- 900 a year: three alike in each robot, two for power and one for a signal.
- A dock's sprung pin presses on its face, and a cable leaves at its back.
- Datum: the floor of its pocket in a plastic block; height toward the dock.
- Pocket: 22.2 x 26.6 mm with 7 mm corners. The block's face is 7 mm above the floor at the power contacts and 10 mm at the signal contact. The contact must stay at least 1 mm below it.
- Hole in the pocket's floor: 9 mm. The plastic behind is 7 mm thick, or 4 mm at the signal contact.
- Cable: M8 ring lug, 1.2 mm thick. Changing it mustn't loosen the contact.
- 30 A at 48 V for hours; damp air, and wear from docking.

Head and stud are one piece, so there is no joint inside to heat up. I turn it from copper bar. An M8 thread has about 37 mm² of section, so 30 A is only 0.8 A/mm². Nickel plating keeps the face from tarnishing.

The head is 26 mm in diameter and 5 mm high, which puts it 2 mm below the block's face in the shallower pocket. Two flats milled 22 mm apart fit the pocket with 0.1 mm on each side and take the tightening torque, so no spanner is needed in front. The upper edge is bevelled 1 mm for the pin.

The stud is 28 mm long. It takes 7 mm of plastic, a 1.6 mm washer, a 6.8 mm clamping nut, the lug and a 9.2 mm locknut: 25.8 mm. With two nuts, the cable comes off while the contact stays clamped.

CAD program (CadQuery, mm):

```python
"""Charging contact. z = 0 is the underside of the head. Its flats take the torque; one nut clamps it in the block, and a second the cable's lug on the first."""

import cadquery as cq

CONTACT_D = 26
CONTACT_FLATS = 22
CONTACT_H = 5
CONTACT_STUD = 28

r = CONTACT_D / 2
flats = cq.Workplane("XY").box(CONTACT_FLATS, CONTACT_D, CONTACT_H + CONTACT_STUD, centered=(True, True, False)).translate((0, 0, -CONTACT_STUD))

result = (
    cq.Workplane("XZ")
    .polyline([(0, CONTACT_H), (r - 1, CONTACT_H), (r, CONTACT_H - 1), (r, 0), (4, 0), (4, 1 - CONTACT_STUD), (3, -CONTACT_STUD), (0, -CONTACT_STUD)])
    .close()
    .revolve(360, (0, 0), (0, 1))
    .intersect(flats)
)
```
